Where the lead of a small servo leaves its case, it needs protection from the plastic edge and a barrier to splashes.

- Lead: three wires side by side, each 1.3 mm in diameter, 3.9 mm wide together.
- Opening: a notch in a 1.4 mm end wall, 5.6 mm wide at its foot and 2.6 mm high, with sides that lean outward by 3°. A second housing part closes its top over the outer 0.8 mm of the wall; over the inner 0.6 mm a rebate leaves another 0.8 mm of height open. The lead runs through the middle of the height.
- Inside the wall, a circuit board leaves 1.3 mm free.
- The lead is bent and tugged during installation and shakes in use.
- Water, grease, −15 to 70 °C.
- The grommet is threaded on before the plug is fitted.
- 30,000 a year.

The closing case can do the sealing, so the grommet is a soft plug slightly too big for its notch. NBR stands grease and water and is moulded round a blade that forms the slot for the lead.

The neck is 5.9 x 2.9 mm, 0.3 mm over the notch each way, with the same leaning sides. Above and below the lead there is 2.9 − 1.3 = 1.6 mm of rubber, so closing the case squeezes it by about a fifth under the outer 0.8 mm of the wall; under the rebate the rubber is free to swell upward. The squeeze presses it on both the wires and the housing.

The neck is 1.5 mm long for the 1.4 mm wall. Collars of 6.6 x 3.4 mm on both sides keep it from being pulled through. The inner one is 0.9 mm thick and leaves about 0.3 mm to the board. The outer one extends 3.5 mm and tapers by 4° a side, which moves the bend of the lead away from the hard edge.

CAD program (CadQuery, mm):

```python
"""Grommet. Along +X from the outside of the end wall."""

import math

import cadquery as cq

lower_seam = 5.6
shut_draft = 3.0
wall = 1.4
wire_d, lead_z = 1.3, 4.3
neck_w, grommet_w, grommet_h, grommet_out, grommet_in = 5.6, 6.6, 3.4, 3.5, 0.9
neck_squeeze = 0.3  # the seam closes the grommet on the lead by a fifth of its rubber
neck_h = 2 * (lower_seam - lead_z)

flange = cq.Sketch().rect(grommet_w, grommet_h).vertices().fillet(0.6)
grommet = cq.Workplane("YZ").placeSketch(flange).extrude(grommet_out, taper=4)

half_w, half_h = (neck_w + neck_squeeze) / 2, (neck_h + neck_squeeze) / 2
inset = 2 * half_h * math.tan(math.radians(shut_draft))
neck = (
    cq.Workplane("YZ")
    .polyline([(-half_w + inset, -half_h), (half_w - inset, -half_h), (half_w, half_h), (-half_w, half_h)])
    .close()
    .extrude(-wall - 0.1)
)
inner = cq.Workplane("YZ").workplane(offset=-wall - 0.1).placeSketch(flange).extrude(-grommet_in)
slot = cq.Workplane("YZ").slot2D(3 * wire_d, wire_d).extrude(grommet_out, both=True)

result = grommet.union(neck).union(inner).cut(slot)
```
